A toothed belt in a robot arm needs a way to set its tension, and this piece provides it by shifting one shaft's bearing. The aluminium block that holds it is 48 mm thick, with a 22 mm through hole and, in its front face, a 29 mm counterbore 8 mm deep. The bearing, 12 × 24 × 6 mm, must sit at that front face, and the shaft behind it is 14 mm thick. The shaft has to move 0.6 mm toward or away from the other pulley. The belt pulls sideways with about 180 N. An M6 set screw comes in from the side 23 mm behind the front face. Adjustment is from the rear, where a motor's flat side stands 12 mm from the hole's axis. Two go in each arm, so 800 a year.

Boring the bearing's seat 0.6 mm off the outside axis is enough: a quarter turn either way moves the shaft ±0.6 mm, which changes the belt's path by ±1.2 mm. It is a turned part in C45, with the offset bores cut in a second, eccentric chucking. Steel takes the set screw's point without being crushed.

The body is 21.98 mm for a close turning fit in the 22 mm hole. A 28 mm head, 8 mm long, fills the counterbore and leaves 1.4 mm of wall at the thinnest place round the 24 mm bearing, which is pressed in. Behind it a 16 mm bore clears the 14 mm shaft by 1 mm all round, and the body's thinnest wall is 2.4 mm.

The bush is 56 mm long, so its tail stands 8 mm out of the block. Twelve 3 mm holes there, 30° apart, take a pin for turning it. At 11 mm radius the tail still passes the motor. A pin in a single hole would not: if it stands square to the line of the pulleys at mid-travel and is turned toward the motor, a pin that reaches 30 mm from the axis strikes its flat side after about 20°, when the shaft has moved only 0.2 of its 0.6 mm. With twelve, the pin is then moved back to the next hole, 10° short of square, and swings another 30°, so four strokes of 20, 30, 30 and 10° make the quarter turn. The holes leave 2.7 mm of steel between them at the outside and 0.8 mm at the bore.

The model, in OpenSCAD:

```openscad
// Eccentric bush. Holds a connecting shaft's bearing off its own axis. A pin in its tail turns it, and a set screw locks it.

$fn = 96;
eps = 0.01;

SHAFT_BEARING = [12, 24, 6];
TIGHT = 0.02;
EASY = 0.02;

// turning a bush tensions its belt
ECCENTRIC = 0.6;
BUSH_D = 22;
BUSH_BORE = 16;
BUSH_HEAD = [28, 8];
BUSH_L = 56;

// A seat that goes down from z = 0, with a lead-in.
module bore(d, depth, lead = 0.5) {
    translate([0, 0, -depth])
        cylinder(d = d, h = depth + eps);
    if (lead > 0)
        translate([0, 0, -lead])
            cylinder(r1 = d / 2, r2 = d / 2 + lead + eps, h = lead + eps);
}

BUSH_R = (BUSH_D - EASY) / 2;
BUSH_PROFILE = [
    [0, -BUSH_L],
    [BUSH_R - 1, -BUSH_L],
    [BUSH_R, 1 - BUSH_L],
    [BUSH_R, -BUSH_HEAD[1]],
    [BUSH_HEAD[0] / 2, -BUSH_HEAD[1]],
    [BUSH_HEAD[0] / 2, 0],
    [0, 0]
];

// A ring of holes, drilled from 1 mm outside the tail: the pin is moved on from one to the next before it meets the motor
module bush_tommy() {
    for (k = [0:11])
        rotate([0, 0, 30 * k])
            translate([BUSH_R + 1, 0, 4 - BUSH_L])
                rotate([0, -90, 0])
                    cylinder(d = 3, h = 6);
}

module bush() {
    difference() {
        rotate_extrude()
            polygon(BUSH_PROFILE);
        translate([ECCENTRIC, 0, 0]) {
            bore(SHAFT_BEARING[1] - TIGHT, SHAFT_BEARING[2]);
            bore(SHAFT_BEARING[1] - 3, SHAFT_BEARING[2] + 0.5, 0);
            bore(BUSH_BORE, BUSH_L + eps, 0);
        }
        bush_tommy();
    }
}

bush();
```
